- Steadies the free ends of eight capacitors soldered to a circuit board, and guides one lead bundle.
- Datum: rear face of a plastic carrier, at the middle of the group; depth runs from there toward the board; mm.
- Capacitors: 35 across and 60 long, tops at depth 10. Other makes reach 36 x 62, with tops at depth 8. Centres at x ±19 and ±57, y ±18.5.
- Each top has a pressure vent; its middle 23 mm must stay open.
- The carrier, 2 thick, has two 3.2 mm holes at (±38, 0) for tapping screws 2.9 x 9.5.
- The bundle, 11 thick, runs along x past (68, 60) at depth 26. It must be held there.
- Transport: 10 g on 78 g a capacitor, so 61 N sideways for all eight.
- Sealed warm air near mains voltage; the capacitors are a DC link of up to 1000 V; flame class V0. One per inverter, 30,000 a year.

Eight shallow cups in one moulding do the job; PC-ABS V0 insulates and meets the flame class.

- Each cup has a 36.6 bore, which takes the thickest can. It flares to 38.8 at the mouth, so all eight cans find their way in together.
- The cups are 13 deep and hold the standard can over 10.5 mm. The longest can still has 0.5 mm above it.
- A 26 mm hole in each floor leaves the vent free.
- The cans stand so close that walls between neighbours would be only 0.4 to 1.4 thick. Windows 13 wide replace them.
- Two bosses reach the carrier. With all 61 N at the mouths, 20.5 mm away, each takes 625 N mm, or about 26 MPa.
- A flat ear 15 wide reaches out to the bundle. It has two slots for a cable tie.

The part in CadQuery (millimetres):

```python
"""Capacitor holder. Hangs from the carrier on two bosses. A flared cup, whose floor is z = 0, steadies each link capacitor and leaves its top and vent free.
z = 0 lies at depth 7.5, and z points to the carrier, against the brief's depth"""

import math
import cadquery as cq

SIDES = (-1, 1)
DRAFT = 1
RIB_DRAFT = 0.6
ROOT_R = 0.5  # round the closed ends of the hollows


def both(*points):
    """Points (x, y) on the left and on the right."""
    return [(side * x, z) for side in SIDES for x, z in points]


def row(count, pitch, middle=0):
    return [middle + pitch * (k - (count - 1) / 2) for k in range(count)]


def grid(xs, ys=(0,)):
    return [(x, y) for x in xs for y in ys]


def slope(degrees):
    return math.tan(math.radians(degrees))


POWER_Y = 116
LINK_CAN = (35, 60)
LINK_CANS = grid(row(4, 38), row(2, 37))
CUP_WALL, CUP_HEIGHT, CUP_VENT, CUP_SCREWS = 1.8, 13, 26, both((38, 0))  # the holder over the link capacitors
CUP_BORE, CUP_ROOM, CUP_WINDOW = 36.6, 2.5, 13  # for cans up to 36 x 62
COMM_BOSS = (6.5, 2.2)
LINER_Y = (20.5, 46, 86)
TIE_SLOT = (5.4, 1.8)
EAR_W, EAR_END, TIE_BAR = 15, 10, 10  # a moulded ear for a tie: width, reach past the bundle, and the bar between its slots
CUP_EAR = (68, 60)  # where the ear's tie holds the lead bundle

r, reach, mouth = CUP_BORE / 2, POWER_Y - LINK_CAN[1] - CUP_ROOM - LINER_Y[1], -CUP_HEIGHT
between = [((a[0] + b[0]) / 2, (a[1] + b[1]) / 2) for a in LINK_CANS for b in LINK_CANS if a < b and math.dist(a, b) < CUP_BORE + CUP_WALL]
cup_r = r + CUP_WALL + 0.3  # outside, at the mouth
notch_r = 1  # where two cups meet


def ring(cans, side):
    """The line along the cups of a counterclockwise ring of cans, on its outside (side 1) or its inside (-1)."""
    cans = [cq.Vector(*at) for at in cans]
    normals, notches = [], []
    for a, b in zip(cans, cans[1:] + cans[:1]):
        normal = (b - a).cross(cq.Vector(0, 0, side)).normalized()
        out = math.sqrt((cup_r + notch_r) ** 2 - ((b - a).Length / 2) ** 2)
        center = (a + b) * 0.5 + normal * out
        normals.append(normal)
        notches.append((
            a + (center - a).normalized() * cup_r,
            center - normal * notch_r,
            b + (center - b).normalized() * cup_r,
        ))
    first = notches[-1][2]
    line = cq.Workplane("XY", origin=(0, 0, mouth)).moveTo(first.x, first.y)
    for k, can in enumerate(cans):
        start, middle, end = notches[k]
        crown = can + (normals[k - 1] + normals[k]).normalized() * cup_r
        line = line.threePointArc(crown, start).threePointArc(middle, end)
    return line.close()


# the room for the cans, with windows between them
can_room = (
    cq.Workplane("XZ")
    .polyline([(0, 0), (r, 0), (r + (CUP_HEIGHT - 2.5) * slope(DRAFT), mouth + 2.5), (r + 1.1, mouth), (0, mouth)])
    .close()
    .revolve(360, (0, 0, 0), (0, 1, 0))
)
room = (
    cq.Workplane("XY", origin=(0, 0, mouth))
    .pushPoints(between)
    .rect(CUP_WINDOW, CUP_WINDOW)
    .extrude(CUP_HEIGHT, taper=DRAFT)
)
for x, y in LINK_CANS:
    room = room.union(can_room.translate((x, y, 0)))
room = room.faces(">Z").edges().fillet(CUP_WALL / 2)

# the cups' common body
p = (
    ring(LINK_CANS[::2] + LINK_CANS[1::2][::-1], 1)
    .extrude(CUP_HEIGHT + CUP_WALL, taper=DRAFT)
    .faces(">Z")
    .edges()
    .fillet(1.5 * CUP_WALL)
)

# screw bosses, blended into the top
bosses = (
    cq.Workplane("XY", origin=(0, 0, CUP_WALL))
    .pushPoints(CUP_SCREWS)
    .circle(COMM_BOSS[0] / 2)
    .extrude(reach - CUP_WALL, taper=DRAFT)
)
p = (
    p.union(bosses)
    .edges(cq.selectors.BoxSelector((-45, -7, CUP_WALL - 0.1), (45, 7, CUP_WALL + 0.1)))
    .fillet(CUP_WALL / 2)
)

# the ear reaches along y from the last can to a tie, which passes both slots
root, tip = LINK_CANS[-1][1], CUP_EAR[1] + EAR_END
ear = (
    cq.Workplane("XY", origin=(CUP_EAR[0], (root + tip) / 2, mouth))
    .placeSketch(cq.Sketch().rect(EAR_W, tip - root).vertices().fillet(3))
    .extrude(CUP_WALL, taper=DRAFT)
)
for y in row(2, TIE_BAR + TIE_SLOT[1], CUP_EAR[1]):
    slot = (
        cq.Workplane("XY", origin=(CUP_EAR[0], y, mouth))
        .placeSketch(cq.Sketch().rect(*TIE_SLOT).vertices().fillet(0.5))
        .extrude(CUP_WALL, taper=-DRAFT)
    )
    ear = ear.cut(slot)
p = p.union(ear).cut(room)

# hollows between each four cups
for k in (0, 2, 4):
    hollow = (
        ring([LINK_CANS[k], LINK_CANS[k + 2], LINK_CANS[k + 3], LINK_CANS[k + 1]], -1)
        .extrude(CUP_HEIGHT, taper=DRAFT)
        .faces(">Z")
        .edges()
        .fillet(ROOT_R)
    )
    p = p.cut(hollow)

screw_holes = (
    cq.Workplane("XY")
    .pushPoints(CUP_SCREWS)
    .circle(COMM_BOSS[1] / 2)
    .extrude(reach, taper=-RIB_DRAFT)
)
vents = (
    cq.Workplane("XY")
    .pushPoints(LINK_CANS)
    .circle(CUP_VENT / 2)
    .extrude(2 * CUP_HEIGHT, both=True)
)
result = p.cut(screw_holes).cut(vents)
```
